The front shell of a figure's head carries its face and lit eyes. The datum is the head's centre: y up, z forward.

- Rear shell: meets at z 0; ball radius 29 mm, flats at x ±27.2, y -22.5 and 28.4. It takes 2 mm pins at (±15, 17.5) and (±22, -9). Its rounds, 10.8 mm at the floor and 6.4 mm at the crown, cross the seam.
- Face: seats at z 14, x ±21.5, y -16.5 to 10, pins at (0, 6) and (±4.5, -12). Forehead piece: above it to y 21.5, x ±7.5, pin at (0, 15.5). Pins are 2 mm.
- Clear eye rings: 13.6 mm spigots at (±11, 0), notched 1.72 mm wide, one at the top, the other at the bottom.
- Behind each eye: a lamp board, front at z 7.5, holes 3.8 mm; a switch board, front at z -14, holes 2.1 mm. Holes lie at y 9.5 and -13.5. Glue holds both boards to this shell.
- Fingers press each switch forward with up to 10 N.
- From the front, light shows only through the rings. 10,000 a year.

Black ABS blocks the light, and one moulding can be both hood and board carrier. It parts at the seam, with 1.5 mm walls.

The main feature is a deck at z 14, set back into the ball. Face and forehead piece press into it from the front. The eye rings sit in holes whose crush ribs grip the 13.6 mm spigots, and a tooth in each hole fits the ring's notch, so a ring goes in one way only. A rib behind the deck screens one eye from the other.

Two posts per eye carry both boards. Ribs beside the posts seat the lamp board. The 3.2 mm posts run on through its holes to z -14, where a shoulder and a 2 mm pin take the switch board. The busier post carries 10 × 13.5 / 23 = 5.9 N. At 27 mm long and free at its end, it would buckle only near π² × 2200 × 5.1 / (4 × 27²) = 38 N.

The model, in CadQuery:

```python
"""Head front. The hood. Its black deck carries face, eyes and crest in front and all four boards behind, and keeps their light in."""

import math
import cadquery as cq

WALL = 1.5
RIB = 1
DRAFT = 1
RIB_DRAFT = 0.6
LEAD_IN = 0.3
CRUSH = 0.2  # a pin is so much larger than the circle inside its socket's crush ribs: twice a moulding's tolerance
SNUG = 0.06  # a side, round face and crest where they meet the deck
PLAY = 0.2
PIN, PIN_LENGTH = 2, 3.5
POST = 3.2
SPIGOT = 10.8
HEAD_R, HEAD_FLOOR, HEAD_CROWN, HEAD_SIDE = 29, -22.5, 28.4, 27.2
HEAD_PINS = [(-15, 17.5), (15, 17.5), (-22, -9), (22, -9)]
DECK = 14
FACE_HALF, FACE_TOP, FACE_BOTTOM = 21.5, 10, -16.5
FACE_PINS = [(0, 6), (-4.5, -12), (4.5, -12)]
EYE_X = 11
EYE_SPIGOT = 13.6
EYE_KEY = 1.6
EYE_KEY_DEEP = 1.5
CREST_HALF = 7.5
CREST_TOP = 21.5
CREST_PIN = (0, 15.5)
BUTTON_SEAT = 6.4
BOARD_THICK, BOARD_POSTS = 1, [(0, 9.5), (0, -13.5)]  # each eye's two boards sit one behind the other on two posts of the head's front
LAMP_Z = 7.5
LAMP_SEAT = 6
SWITCH_Z = -15


def rise(run, angle=DRAFT):
    return abs(run) * math.tan(math.radians(angle))


def both_sides(half, bottom, top, bottom_radius, top_radius, more=0):
    """A rounded outline, symmetrical about Y and larger by more all round."""
    return (
        cq.Sketch()
        .push([(0, (bottom + top) / 2)])
        .rect(2 * (half + more), top - bottom + 2 * more)
        .reset()
        .vertices("<Y")
        .fillet(bottom_radius + more)
        .reset()
        .vertices(">Y")
        .fillet(top_radius + more)
        .reset()
    )


def upright(diameter, y0, y1):
    """A cylinder along Y."""
    return cq.Workplane("XZ", origin=(0, y0, 0)).circle(diameter / 2).extrude(y0 - y1)


def rib(length, width, top, root, spots):
    """Ribs that have these sizes at their top and thicken toward their root."""
    more = rise(top - root, RIB_DRAFT)
    return (
        cq.Workplane(origin=(0, 0, root))
        .pushPoints(spots)
        .rect(length + 2 * more, width + 2 * more)
        .extrude(top - root, taper=RIB_DRAFT)
    )


def turned(*profile):
    """A solid turned about Z from the corners (radius, level)."""
    return cq.Workplane("XZ").polyline(profile).close().revolve(360, (0, 0), (0, 1))


def put(solid, spots):
    return cq.Workplane().pushPoints(spots).eachpoint(lambda spot: solid.val().moved(spot))


def pin(diameter, start, end):
    """A pin or peg with a lead-in at its end."""
    back = math.copysign(LEAD_IN, end - start)
    return turned((0, start), (diameter / 2, start), (diameter / 2, end - back), (diameter / 2 - LEAD_IN, end), (0, end))


def boss(diameter, top, root):
    return turned((0, top), (diameter / 2, top), (diameter / 2 + rise(top - root, RIB_DRAFT), root), (0, root))


def ribbed(size):
    """A faceted hole that clears its pin, with a crush rib on every other facet. Only the ribs yield, so the deck doesn't crack."""
    ribs, flat, high = 4 if size < 3 else 6, (size + PLAY) / 2, (PLAY + CRUSH) / 2
    corner = rise(flat, 90 / ribs)
    facet = [(flat, -corner), (flat, -high), (flat - high, 0), (flat, high), (flat, corner)]
    turns = [2 * math.pi * k / ribs for k in range(ribs)]
    return [
        (x * math.cos(a) - y * math.sin(a), x * math.sin(a) + y * math.cos(a))
        for a in turns
        for x, y in facet
    ]


def ribbed_seat(mouth, floor, size=PIN):
    r = size / 2
    lead_in = turned((0, mouth), (r + 0.15, mouth), (r - 0.15, mouth - LEAD_IN), (0, mouth - LEAD_IN))
    return (
        cq.Workplane(origin=(0, 0, mouth))
        .polyline(ribbed(size))
        .close()
        .extrude(floor - mouth)
        .union(lead_in)
    )


def skull(more=0):
    """The ball from which head, face, eyes and crest take their fronts."""
    return cq.Workplane().sphere(HEAD_R + more, direct=(0, 1, 0)).rotate((0, 0, 0), (0, 1, 0), 90)


def head_form(inset=0):
    return (
        cq.Workplane(origin=(0, (HEAD_FLOOR + HEAD_CROWN) / 2, 0))
        .rect(2 * (HEAD_SIDE - inset), HEAD_CROWN - HEAD_FLOOR - 2 * inset)
        .extrude(HEAD_R + 1, taper=DRAFT)
        .intersect(skull(-inset))
    )


def face_pocket(inset=0):
    """The recess in the hood for face and crest."""
    more = inset + SNUG + rise(HEAD_R + 1 - DECK)
    front = cq.Workplane(origin=(0, 0, HEAD_R + 1))
    depth = HEAD_R + 1 - DECK + inset
    face = front.placeSketch(both_sides(FACE_HALF, FACE_BOTTOM, FACE_TOP, 15, 10, more)).extrude(-depth, taper=DRAFT)
    crest = front.placeSketch(both_sides(CREST_HALF, 0, CREST_TOP, 2, 5, more)).extrude(-depth, taper=DRAFT)
    return face.union(crest)


def hood_form(inset=0):
    return head_form(inset).cut(face_pocket(inset))


under, shoulder = DECK - WALL, SWITCH_Z + BOARD_THICK
stands = [(way * EYE_X + x, y) for way in (-1, 1) for x, y in BOARD_POSTS]

fittings = (
    cq.Workplane()
    .union(put(boss(POST, 0, HEAD_R), HEAD_PINS))
    .union(rib(LAMP_SEAT, RIB, LAMP_Z, DECK, stands))  # the lamp boards lie on these
    .union(rib(RIB, 12, LAMP_Z - 3, DECK, [(0, -2)]))  # screens one eye from the other
    .intersect(hood_form(WALL / 2))
)

# A key reaches into the edge of a round of the eye.
eye_key = cq.Workplane(origin=(EYE_X, EYE_SPIGOT / 2 - EYE_KEY_DEEP, under - 0.5)).box(
    EYE_KEY, EYE_KEY_DEEP + LEAD_IN, WALL + 0.5, centered=(True, False, False)
)
eye_seat = ribbed_seat(DECK, under - 0.5, EYE_SPIGOT).translate((EYE_X, 0, 0)).cut(eye_key)

result = (
    hood_form()
    .cut(hood_form(WALL))
    .union(fittings)
    .union(put(pin(PIN, 0, -PIN_LENGTH), HEAD_PINS))
    # a press on a switch pushes its board onto their shoulders
    .union(put(boss(POST, shoulder, DECK - WALL / 2), stands))
    .union(put(pin(PIN, shoulder, shoulder - 2 * BOARD_THICK), stands))
    .cut(upright(SPIGOT + 2 * PLAY, HEAD_FLOOR - 1, HEAD_FLOOR + 2 * WALL))
    .cut(upright(BUTTON_SEAT + 2 * PLAY, HEAD_CROWN - 2 * WALL, HEAD_CROWN + 1))
    .cut(eye_seat)
    .cut(eye_seat.rotate((0, 0, 0), (0, 0, 1), 180))
    .cut(put(ribbed_seat(DECK, under - 0.5), [*FACE_PINS, CREST_PIN]))
)
```
